- Catches mince as it leaves a grinder and leads it into a tub.
- Datum: top edge of a frame rail, at its outer face and mid-length, 447 mm above the floor.
- Rail: an upright face 40 mm high, with two 4.8 mm holes 70 mm either side of the middle and 20 mm down.
- Outlet: mince falls from a ring whose front is 44 mm out from the face. The stream is 114 mm wide, centred 10 mm to the right as seen from outside, with its axis 165 mm up.
- Handles on the ring sweep down to 27 mm above the datum.
- Tub: 300 mm high, standing on the floor against the frame.
- Reach: at most 220 mm out.
- Load: 2 kg at the far end.
- Wet meat, daily washing. 1,000 a year.

Mince has to slide off by itself and the steel has to stand washing, so this is a smooth 304 stainless trough, laser cut from 2 mm sheet and folded.

The floor is 168 mm long and falls at 27°. Mince slides if its friction stays below tan 27° = 0.51, which a test must confirm. The lip ends about 150 mm out and 115 mm below the datum, 32 mm above the tub's rim.

The trough is 198 mm wide inside. That leaves 32 mm beside the stream on the near side and 52 mm on the other. Its 25 mm sides are cut back at the nose.

A 36 mm flange folds up to lie flat on the rail, with two 4.8 mm holes. It is 188 mm wide, and the sides start 5 mm away from its fold, so the bends don't meet. With 2 kg at the lip, each screw is pulled with only about 0.1 kN.

CAD program (CadQuery, mm):

```python
"""Chute. About the corner of floor and flange, on the sheet's middle; the floor runs along -x.

In place, this corner lies 38 mm below the brief's datum and 1 mm out, and the floor, level here, falls outward at 27 degrees.
"""

from math import cos, radians, sin, tan
import cadquery as cq

SCREW_CLEAR = 4.8
CHUTE_W, CHUTE_L, CHUTE_SIDE, CHUTE_SLOPE, CHUTE_NOSE, CHUTE_FLANGE, CHUTE_DROP = 200, 168, 24, 27, 18, 36, 38
CHUTE_T, CHUTE_SCREW_Y, CHUTE_SCREW_DROP = 2, 70, 20
CHUTE_RAIL_HOLES = [(s * CHUTE_SCREW_Y, CHUTE_SCREW_DROP) for s in (-1, 1)]
CHUTE_HOLE_UP = CHUTE_DROP - CHUTE_SCREW_DROP
CHUTE_SIDE_FROM, CHUTE_FLANGE_W = 5, CHUTE_W - 6 * CHUTE_T

half_t = CHUTE_T / 2
run, rise = sin(radians(CHUTE_SLOPE)), cos(radians(CHUTE_SLOPE))
flange = cq.Plane(origin=(0, 0, 0), xDir=(0, 1, 0), normal=(rise, 0, -run))

# floor and sides
inside = (
    cq.Workplane("YZ", origin=(-CHUTE_L, 0, half_t))
    .rect(CHUTE_W - CHUTE_T, 2 * CHUTE_SIDE)
    .extrude(CHUTE_L)
    .translate((0, 0, CHUTE_SIDE))
    .edges("|X and <Z")
    .fillet(CHUTE_T)
)
chute = (
    cq.Workplane("XY", origin=(-CHUTE_L, 0, -half_t))
    .box(CHUTE_L - CHUTE_SIDE_FROM, CHUTE_W + CHUTE_T, CHUTE_SIDE + half_t, centered=(False, True, False))
    .edges("|X and <Z")
    .fillet(2 * CHUTE_T)
    .cut(inside)
)

# sloped nose of the sides
nose = (
    cq.Workplane("XZ")
    .polyline([(-CHUTE_L, 1.5 * CHUTE_T), (CHUTE_NOSE - CHUTE_L, CHUTE_SIDE), (-CHUTE_L, CHUTE_SIDE)])
    .close()
    .extrude(CHUTE_W, both=True)
)
chute = chute.cut(nose)

# flange, bent up from the floor
miter = half_t * tan(radians(90 - CHUTE_SLOPE) / 2)
end_x, end_z = CHUTE_FLANGE * run, CHUTE_FLANGE * rise
bend = (
    cq.Workplane("XZ")
    .polyline([
        (-CHUTE_SIDE_FROM, -half_t),
        (miter, -half_t),
        (end_x + half_t * rise, end_z - half_t * run),
        (end_x - half_t * rise, end_z + half_t * run),
        (-miter, half_t),
        (-CHUTE_SIDE_FROM, half_t),
    ])
    .close()
    .extrude(CHUTE_FLANGE_W / 2, both=True)
    .edges(cq.selectors.NearestToPointSelector((-miter, 0, half_t)))
    .fillet(CHUTE_T)
    .edges(cq.selectors.NearestToPointSelector((miter, 0, -half_t)))
    .fillet(2 * CHUTE_T)
)
chute = chute.union(bend)

# screw holes
holes = (
    cq.Workplane(flange)
    .pushPoints([(x, CHUTE_HOLE_UP) for x, _ in CHUTE_RAIL_HOLES])
    .circle(SCREW_CLEAR / 2)
    .extrude(CHUTE_T, both=True)
)
result = chute.cut(holes)
```
